It closes the back of a servo motor, holds the rear bearing and carries the encoder and its cover. Datum: the joint with the housing, rearward positive.
- Housing: a cross 130 over its arms, which are 84 wide, round a 129 tube; bore 121 and 6.5 deep; M5 threads, seen from the rear, at 34.5 to the right of the axis and 58 above it, repeated every 90 degrees.
- Bearing 20 x 47 x 14, from -13 to 1. It must slide as the shaft warms, with a wave washer in a 2.5 gap behind it, yet its outer ring must not creep round.
- A 17 mm shaft neck passes through.
- The stator's lead connector, 15 wide, lies 30 to 50 above the axis with its plug in, and reaches back to -9.4.
- Cover: joint at 10, bore 84 and 5.5 deep, M4 screws at the corners of 84 x 60. Nothing may stand proud of this joint outside the cover.
- Encoder spring: flat at 15, two M3 screws 60 apart, either side of the axis along the 84 direction. The spring is 67 x 47 overall, its middle piece 63 x 44 over the corners, and it must be free to flex between them; two screw heads on it, 20 above and below the axis, reach forward to 12.6.
- Both joints and the bearing ring use 1.5 mm cord.
- 205 N across the bearing; dust and water jets outside (IP65). 12,000 a year.

Two spigots, a bearing boss and two posts on one plate suit a die casting, in A380, turned on both sides.

The bearing seat is 47.02, a sliding fit, and ends at 3.5, which leaves the washer its 2.5 mm. A groove 2 wide and 1.2 deep at the middle of the ring holds a cord that grips it against creep but lets it slide. The boss has 4 mm walls, tied to the spigot by eight ribs.

Each spigot has its own cord groove. A pocket in each arm of the plate keeps the walls even and sinks the M5 heads: they seat at 4.5 and end at 9.5, half a millimetre under the cover's joint. The encoder's posts rise to 15, level with the end of the rear spigot, so one turning cut faces both. The hole for the neck is 19, 1 mm clear all round.

CAD program (build123d, mm):

```python
"""Rear shield."""

import functools
import math
from build123d import *

FRAME = 130
FLANGE_T = 14
HOUSING_L = 120
REAR_T = 10
REAR_AT = FLANGE_T + HOUSING_L
STOCK = 0.5  # on the machined faces of castings
LEAD_IN = 0.5
DRAFT = 1
CORE_DRAFT = 2
FILLET, BLEND = 1.5, 0.6
SHIELD_SCREW = (34.5, 58)
SHIELD_SCREW_HOLE = 5.5
REAR_COUNTERBORE = 10
REAR_SCREW_SEAT = 4.5
REGISTER_D, SPIGOT_L, SPIGOT_BORE = 121, 6, 115.5
SPIGOT_PLAY = 0.08  # H7/f7
GLAND_W = 2
GLAND_DEPTH = 1.2
GLAND_FROM = 1.8
WEB_T, RIB_T, BOSS_WALL = 4.5, 3, 4
REAR_BEARING, REAR_BEARING_AT = (20, 47, 14), 121  # 6204
SLIDE_PLAY = 0.02  # the rear bearing floats
CREEP_RING_AT = REAR_BEARING_AT + REAR_BEARING[2] / 2  # an O-ring in its seat keeps its outer ring from creeping
SHOULDER_H = 3.2
WAVE_GAP = 2.5
COVER_LUG_D = 8.5
RIM_T = 2.2
REAR_SHAFT_HOLE = 19
REAR_INSET = 0.5
WAVE_SEAT = REAR_BEARING_AT + REAR_BEARING[2] + WAVE_GAP - REAR_AT
REAR_BOSS_END = REAR_BEARING_AT - REAR_AT
COVER_TAP_DEPTH, POST_TAP_DEPTH = 8.5, 6.5
ARM_W, TUBE_D = 84, 129
COVER_BORE, COVER_SPIGOT_L, COVER_SPIGOT_BORE = 84, 5, 77
COVER_SCREWS = (84, 60)
WING_CIRCLE = 60
POST_D = 6.5
PITCH = {3: 0.5, 4: 0.7, 5: 0.8, 6: 1.0}


def tan(angle):
    return math.tan(math.radians(angle))


def polar(r, angle):
    return r * math.cos(math.radians(angle)), r * math.sin(math.radians(angle))


def turned(point, angle):
    c, s = polar(1, angle)
    return point[0] * c - point[1] * s, point[0] * s + point[1] * c


def pinwheel(point):
    return [turned(point, 90 * k) for k in range(4)]


def corners(w, h):
    return [(w / 2, h / 2), (-w / 2, h / 2), (-w / 2, -h / 2), (w / 2, -h / 2)]


def drill_depth(d, thread_l):
    """Full-diameter depth of the hole under a blind thread."""
    return thread_l + 3 * PITCH[d]


def outline(points, plane=Plane.XZ):
    """A closed sketch through points; a third number rounds that corner."""
    with BuildSketch(plane) as sketch:
        Polygon(*[p[:2] for p in points], align=None)
        for p in points:
            if len(p) > 2:
                fillet(sketch.vertices().sort_by_distance((*p[:2], 0))[0], p[2])
    return sketch.sketch


def tapped(d, thread_l):
    """Half section of a blind tapped hole that runs from the origin toward -z."""
    core, floor = (d - PITCH[d]) / 2, drill_depth(d, thread_l)
    return outline([(0, 0), (d / 2, 0), (d / 2, -thread_l), (core, -thread_l), (core, -floor), (0, -floor - core * tan(20))])


def blind_thread(d, thread_l):
    with BuildPart() as hole:
        revolve(tapped(d, thread_l), Axis.Z)
    return hole.part


def cored_lead(d, depth):
    """The tapered hole that a casting brings along for the tap drill."""
    mouth = (d - PITCH[d]) / 2
    with BuildPart() as hole:
        Cone(mouth - depth * tan(3.5), mouth, depth, align=(Align.CENTER, Align.CENTER, Align.MAX))
    return hole.part


def spigot(d, face, way, length):
    """Outline (r, z) of a spigot with its O-ring groove, from the joint face to its end."""
    r, floor = (d - SPIGOT_PLAY) / 2, d / 2 - GLAND_DEPTH
    steps = [(r, 0), (r, GLAND_FROM), (floor, GLAND_FROM), (floor, GLAND_FROM + GLAND_W), (r, GLAND_FROM + GLAND_W), (r, length - LEAD_IN), (r - LEAD_IN, length)]
    return [(x, face + way * z) for x, z in steps]


@functools.cache
def rear_shield_casting():
    back, top, nose = REAR_T - WEB_T, REAR_T + COVER_SPIGOT_L + STOCK, REAR_BOSS_END - STOCK
    seat, boss, ring = REAR_BEARING[1] / 2, REAR_BEARING[1] / 2 + BOSS_WALL, SPIGOT_BORE / 2
    with BuildPart() as casting:
        with BuildSketch(Plane.XY.offset(-STOCK)) as plate:
            RectangleRounded(FRAME - 2 * REAR_INSET, ARM_W - 2 * REAR_INSET, FILLET)
            RectangleRounded(ARM_W - 2 * REAR_INSET, FRAME - 2 * REAR_INSET, FILLET)
            Circle(TUBE_D / 2 - REAR_INSET / 2)
        extrude(amount=REAR_T + 2 * STOCK, taper=1.5 * DRAFT)
        Cylinder(ring + 1, 3 * REAR_T, mode=Mode.SUBTRACT)
        revolve(outline([
            (REAR_SHAFT_HOLE / 2, back), (seat - SHOULDER_H - 0.7, back), (seat - SHOULDER_H - STOCK, WAVE_SEAT - STOCK),
            (seat - 0.8, WAVE_SEAT - STOCK), (seat - 0.25, nose), (boss, nose), (boss + 0.7, back, 1),
            (ring - 0.5, back, 1), (ring, -SPIGOT_L - STOCK), (REGISTER_D / 2 + STOCK, -SPIGOT_L - STOCK),
            (REGISTER_D / 2 + 0.7, -STOCK), (REGISTER_D / 2 + 0.7, REAR_T + STOCK), (COVER_BORE / 2 + 0.7, REAR_T + STOCK),
            (COVER_BORE / 2 + STOCK, top), (COVER_SPIGOT_BORE / 2, top), (COVER_SPIGOT_BORE / 2 - STOCK, REAR_T, 1),
            (REAR_SHAFT_HOLE / 2 + 0.4, REAR_T)]), Axis.Z)
        # ribs, bosses for the cover's screws, posts for the encoder's spring
        with BuildSketch(Plane.XY.offset(back + STOCK)):
            with PolarLocations((boss + ring) / 2, 8, 22.5):
                Rectangle(ring - boss + 1, RIB_T + 0.5)
        extrude(amount=-back - STOCK - 2, taper=3)
        fillet(casting.edges(Select.NEW), BLEND)
        with BuildSketch(Plane.XY.offset(back + STOCK)):
            with Locations(*corners(*COVER_SCREWS)):
                Circle(COVER_LUG_D / 2)
        extrude(amount=-back - STOCK - 4, taper=CORE_DRAFT)
        fillet(casting.edges(Select.NEW), BLEND)
        with Locations((0, 0, REAR_T)), PolarLocations(WING_CIRCLE / 2, 2):
            Cone(POST_D / 2 + 0.3, POST_D / 2, top - REAR_T, align=(Align.CENTER, Align.CENTER, Align.MIN))
        with Locations((0, 0, REAR_T + STOCK)), Locations(*corners(*COVER_SCREWS)):
            add(cored_lead(4, COVER_TAP_DEPTH), mode=Mode.SUBTRACT)
        # a pocket in each arm keeps the walls even and sinks the screw's head
        with BuildSketch(Plane.XY.offset(REAR_T + STOCK)) as pockets:
            with PolarLocations(0, 4):
                Rectangle(FRAME / 2 - REAR_INSET - RIM_T + 0.3, ARM_W - 2 * (REAR_INSET + RIM_T - 0.3), align=(Align.MIN, Align.CENTER))
            Circle(ring + RIM_T, mode=Mode.SUBTRACT)
            fillet(pockets.vertices(), 2)
        extrude(amount=REAR_SCREW_SEAT - REAR_T, taper=CORE_DRAFT, mode=Mode.SUBTRACT)
        fillet(casting.edges(Select.LAST).group_by(Axis.Z)[0], BLEND)
    return casting.part


seat, top, end = (REAR_BEARING[1] + SLIDE_PLAY) / 2, REAR_T + COVER_SPIGOT_L, REAR_BOSS_END
with BuildPart() as shield:
    add(rear_shield_casting())
    # joint face and spigot toward the housing
    revolve(outline([(FRAME, 0), *spigot(REGISTER_D, 0, -1, SPIGOT_L), (SPIGOT_BORE / 2 - 1, -SPIGOT_L), (SPIGOT_BORE / 2 - 1, end), (FRAME, end)]), Axis.Z, mode=Mode.SUBTRACT)
    # bearing seat
    revolve(outline([
        (0, end - 1), (seat + 2 * BOSS_WALL, end - 1), (seat + 2 * BOSS_WALL, end), (seat + LEAD_IN, end), (seat, end + LEAD_IN),
        (seat, WAVE_SEAT), (0, WAVE_SEAT)]), Axis.Z, mode=Mode.SUBTRACT)
    with Locations((0, 0, CREEP_RING_AT - REAR_AT)):
        Cylinder(seat + GLAND_DEPTH, GLAND_W, mode=Mode.SUBTRACT)
    # joint face and spigot toward the cover
    revolve(outline([(FRAME, REAR_T), *spigot(COVER_BORE, REAR_T, 1, COVER_SPIGOT_L), (0, top), (0, top + 1), (FRAME, top + 1)]), Axis.Z, mode=Mode.SUBTRACT)
    with Locations((0, 0, REAR_T)):
        with Locations(*pinwheel(SHIELD_SCREW)):
            CounterBoreHole(SHIELD_SCREW_HOLE / 2, REAR_COUNTERBORE / 2, REAR_T - REAR_SCREW_SEAT)
        with Locations(*corners(*COVER_SCREWS)):
            add(blind_thread(4, COVER_TAP_DEPTH), mode=Mode.SUBTRACT)
    with Locations((0, 0, top)), PolarLocations(WING_CIRCLE / 2, 2):
        add(blind_thread(3, POST_TAP_DEPTH), mode=Mode.SUBTRACT)

result = shield.part
```
